Design the mount between a small power board and the plastic top plate of an indoor quadcopter. Yearly need: 50.

The board is 10 x 24 mm; take its centre as datum, x across and y along. Its underside is flat apart from two battery leads, which come up through 1.8 mm holes in the plate at (-3.4, 1.5) and (-3.4, 4.5). Those holes must stay open. From x = -2.5 to 5 the plate under the board is flat.

When somebody unplugs the cell, the leads can pull the board down on the plate with 20 N. The board has no screw holes, and it should sit about 1 mm above the plate.

With no screw holes, the board is stuck down. Double-sided foam tape, 1 mm thick, holds it and sets the gap in one piece.

The lead holes decide the width. Their edges lie at x = -2.5, and the board ends at x = 5, so 7.5 mm is free. The pad is 7 mm wide and goes against the board's far edge, 0.5 mm clear of the holes. At 23 mm it is 1 mm shorter than the board.

The 20 N pull, midway between the leads, acts 4.9 mm beside the pad's middle and 3 mm along from it, so it presses the near edge and lifts the far one, most at the corner away from the leads: 20 / (7 x 23) x (6 x 4.9 / 7 + 6 x 3 / 23 - 1) = 0.5 MPa, to be tested. The pad is cut from the sheet with 0.5 mm corner radii.

The part in build123d (millimetres):

```python
"""Power pad, centred on its own middle, which lies at x = 1.5, y = 0 from the board's centre; z = 0 is the plate's face."""

from build123d import *

PAD_CORNER_R = 0.5
POWER_PAD_W, POWER_PAD_L, POWER_PAD_T = 7, 23, 1

with BuildPart() as pad:
    with BuildSketch():
        RectangleRounded(POWER_PAD_W, POWER_PAD_L, PAD_CORNER_R)
    extrude(amount=POWER_PAD_T)

result = pad.part
```
